Four of these stand a 14.8 kg transformer on a cabinet floor and carry a deck above it; that makes 12,000 a year. Heights are from the floor, depths from the core's flat end face.

- Core: two M6 studs in 7.6 mm sleeves come out of the face at heights 15 and 115, one above the other. Their nuts clamp the bracket to the core.
- Floor: one M6 bolt, in line with the studs, 20 to 37.5 mm out from the face, depending on the cabinet.
- Deck: its underside is at height 161.7. One M4 screw comes down through it 20 mm inward of the face, above the core, whose top is at 127.5.
- Coil: its bobbin stands 13 mm to one side of the stud line.

In transport a foot may be pulled up with 73 N. The air is dry and reaches 40 °C.

One strip does all three jobs: a foot folded outward, a wall against the core and a top flange folded inward under the deck. It is DC01 steel, 2.66 mm thick, blanked, bent twice and zinc plated.

The width is 25 mm, which leaves 0.5 mm to the bobbin. With the floor bolt at its farthest, 36.2 mm from the wall's middle, 73 N bends the foot with 2,640 N mm. The section modulus is 25 x 2.66² / 6 = 29.5 mm³, so the bend sees 90 MPa, below the steel's 140 MPa yield.

An 8 x 27 mm slot in the 46 mm foot covers the whole range of bolt positions. The wall has two 8 mm holes for the sleeves. The flange reaches 30 mm inward, with a 4.5 mm hole for the deck screw.

The model, in FreeCAD:

```python
"""Bracket."""

import FreeCAD as App
import Part
from FreeCAD import Vector

LEG = 25
PACKETS, PACKET = 9, 10
STACK = PACKETS * PACKET
COIL_Z = 65
STUD_Z = 2 * LEG
CORE_HOLE = 8
BEND_R = 1.5
DECK_Z, PLATE_T, BRACKET_T = 164, 2.28, 2.66
UNDER_Z = DECK_Z - PLATE_T
FOOT_L, FOOT_SLOT_AT, FOOT_SLOT, FOOT_SLOT_R = 46, 28.5, (8, 27), 3  # slots for M6 bolts
TOP_L, FIX_Y = 30, 25
M4_CLEAR = 4.5


def edges_at(shape, y, z):
    """Edges across the strip, centred on x = 0, at the given y and z."""
    return [e for e in shape.Edges if e.CenterOfMass.distanceToPoint(Vector(0, y, z)) < 0.01]


# Strip with sharp bends, seen from the side
outline = [(-FOOT_L, 0), (0, 0), (0, UNDER_Z - BRACKET_T), (TOP_L, UNDER_Z - BRACKET_T),
           (TOP_L, UNDER_Z), (-BRACKET_T, UNDER_Z), (-BRACKET_T, BRACKET_T), (-FOOT_L, BRACKET_T)]
points = [Vector(-LEG / 2, y, z) for y, z in outline]
section = Part.Face(Part.makePolygon(points + points[:1]))
bracket = section.extrude(Vector(LEG, 0, 0))

# Inside and outside of the two bends
inner = edges_at(bracket, -BRACKET_T, BRACKET_T) + edges_at(bracket, 0, UNDER_Z - BRACKET_T)
bracket = bracket.makeFillet(BEND_R, inner)
outer = edges_at(bracket, 0, 0) + edges_at(bracket, -BRACKET_T, UNDER_Z)
bracket = bracket.makeFillet(BEND_R + BRACKET_T, outer)

# Corners of the foot and of the top
ends = [e for e in bracket.Edges
        if abs(e.Length - BRACKET_T) < 0.01
        and (abs(e.CenterOfMass.y + FOOT_L) < 0.01 or abs(e.CenterOfMass.y - TOP_L) < 0.01)]
bracket = bracket.makeFillet(BEND_R, ends)

core_holes = [Part.makeCylinder(CORE_HOLE / 2, BRACKET_T, Vector(0, 0, z), Vector(0, -1, 0))
              for z in (COIL_Z - STUD_Z, COIL_Z + STUD_Z)]

width, length = FOOT_SLOT
slot = Part.makeBox(width, length, BRACKET_T, Vector(-width / 2, -FOOT_SLOT_AT - length / 2, 0))
slot = slot.makeFillet(FOOT_SLOT_R, [e for e in slot.Edges if e.BoundBox.ZLength > BRACKET_T / 2])

fix_hole = Part.makeCylinder(M4_CLEAR / 2, BRACKET_T,
                             Vector(0, STACK / 2 - FIX_Y, UNDER_Z - BRACKET_T))

result = bracket.cut(core_holes + [slot, fix_hole])
Part.show(result)
```
